Where a charging connector's nose meets its polycarbonate handle, this part keeps splashing water out of the joint (IP44) and softens the blow when the connector is dropped on its head or knee. Measured back from the nose's face along its axis, the nose ends at 40 mm and a closing plate at 42.5, both 60.4 across with a flat 23.2 up; they are pushed in from the front once this part is on the handle, the plate has a small gate stub at the bottom of its rim, and the first 33.5 must stay bare for the car's inlet. The handle begins at 42.5, 61 wide, 24.5 up and 31 down, is 51 wide and 21.5 up at 78, and its top passes 11 up at 125 on its way into a grip that slopes down at 45 degrees; plan for 4,000 a year at -10 to +45 C.

One soft part can be both seal and bumper. It is injection moulded in TPE straight onto the handle, so it follows the curved surface without a gap and needs no glue.

The front forms a collar from 33.5 to 42.5. It covers the last 6.5 of the nose and the whole edge of the plate, with the joint between them. Its bore is 59.2 against 60.4, so it is stretched by 1.2 / 59.2 = 2% and presses all round, yet nose and plate can still be pushed in. A pocket at the bottom, reaching 0.7 beyond the plate's rim, clears its gate stub. It takes up only the rear 3 mm, which leaves an unbroken sealing band of 6.

Over the front of the handle the rubber is about 3 thick at the sides, 4.2 to 4.5 on top and 2.2 below. Underneath it stops about 5 behind the handle's front edge. On top a tongue runs on to about 130, over the knee, which would otherwise strike the ground bare.

The model, in build123d:

```python
"""Hood."""

from functools import cache
from math import copysign, cos, radians, sin
from build123d import *

WELL_D = 51.8
WELL_FLAT = 18.9
NOSE_WALL, NOSE_L, CARRIER_L, RETAINER_T = 4.3, 33.5, 40, 2.5
GATE_POCKET_D = 5.5
GATE_POCKET = 0.7
HANDLE_X = CARRIER_L + RETAINER_T
KNEE_X = 110
GRIP_ANGLE = 45
HOOD_T = 3.5
GRIP_L = 92
GRIP_R = 21
SLEEVE_SQUEEZE = 0.6
GRIP = Pos(KNEE_X, 0, 0) * Rot(0, GRIP_ANGLE, 0)  # x runs down the grip
HEAD = GRIP.inverse()
SECTIONS = [(HANDLE_X, 0, 0, 30.5, 24.5, 31, 2.6, 2), (59, -0.5, 0, 28.5, 24, 29.5, 2.5, 2), (78, -2, 0, 25.5, 23.5, 27, 2.4, 2.2),
            (97, -4, 4, 23, 23, 23.5, 2.3, 2.5), (117, -8, 22, 21, 20.5, 20.5, 2.2, 2.8), (134, -21, 40, 19, 19, 18, 2.2, 2.3),
            (148, -35, GRIP_ANGLE, 19, 20, 19, 2.2, 2.2), (161, -49.5, GRIP_ANGLE, 20, 21, 22, 2.1, 2.1),
            (KNEE_X + GRIP_L * cos(radians(GRIP_ANGLE)), -GRIP_L * sin(radians(GRIP_ANGLE)), GRIP_ANGLE, GRIP_R, GRIP_R, GRIP_R, 2, 2)]
HOOD_EDGE = [(47, -40), (52, 16), (85, 14), (125, 4), (141, 20)]


def type_2(grow):
    """The Type 2 outline, a circle with a flat, so much outside the well."""
    with BuildSketch() as outline:
        Circle(WELL_D / 2 + grow)
        with Locations((0, WELL_FLAT + grow)):
            Rectangle(2 * WELL_D, WELL_D, align=(Align.CENTER, Align.MIN), mode=Mode.SUBTRACT)
        fillet(outline.vertices().group_by(Axis.Y)[-1], 2 + grow)
    return outline.sketch


def section(row, grow):
    half, above, below, full_above, full_below = row[3:]
    points = []
    for angle in range(0, 360, 15):
        c, s = round(cos(radians(angle)), 9), round(sin(radians(angle)), 9)
        high, power = (above, 2 / full_above) if s > 0 else (below, 2 / full_below)
        points.append(Vector(copysign(abs(c) ** power, c) * (half + grow), copysign(abs(s) ** power, s) * (high + grow)))
    return Wire([Edge.make_spline(points[16:] + points[:16], periodic=True, parameters=list(range(25)))])


def lofted(rows, grow):
    """A smooth body through the sections, with one more faired in between each two."""
    ends = [[2 * a - b for a, b in zip(rows[0], rows[1])], *rows, [2 * a - b for a, b in zip(rows[-1], rows[-2])]]
    fine = rows[:1]
    for k, row in enumerate(rows[1:]):
        fine += [[(9 * (b + c) - a - d) / 16 for a, b, c, d in zip(*ends[k:k + 4])], row]
    return Solid.make_loft([Pos(row[0], 0, row[1]) * Rot(0, row[2], 0) * Plane.YZ.location * section(row, grow) for row in fine])


@cache
def handle_form(grow):
    return HEAD * lofted(SECTIONS, grow)


@cache
def hood_form():
    with BuildPart() as hood:
        add(Pos(0, 0, 1) * lofted([(NOSE_L, *SECTIONS[0][1:]), *SECTIONS[1:]], HOOD_T))
        with BuildSketch(Plane.XZ) as side:
            Polygon((0, HOOD_EDGE[0][1]), *HOOD_EDGE, (HOOD_EDGE[-1][0], 40), (0, 40), align=None)
            fillet(side.vertices(), 6)
        extrude(amount=40, both=True, mode=Mode.INTERSECT)
    return hood.part


def collar_bore():
    with BuildPart() as bore:
        with BuildSketch(Plane.YZ):
            add(type_2(NOSE_WALL - SLEEVE_SQUEEZE))
        extrude(amount=HANDLE_X)
        with BuildSketch(Plane.YZ.offset(HANDLE_X)), Locations((0, -WELL_D / 2 - NOSE_WALL - GATE_POCKET)):
            Circle(GATE_POCKET_D, align=(Align.CENTER, Align.MIN))  # the pocket lies behind the band that seals
        extrude(amount=-RETAINER_T - 0.5)
    return bore.part


with BuildPart() as hood:
    add(hood_form())
    add(collar_bore(), mode=Mode.SUBTRACT)
    add(GRIP * handle_form(0), mode=Mode.SUBTRACT)

result = hood.part
```
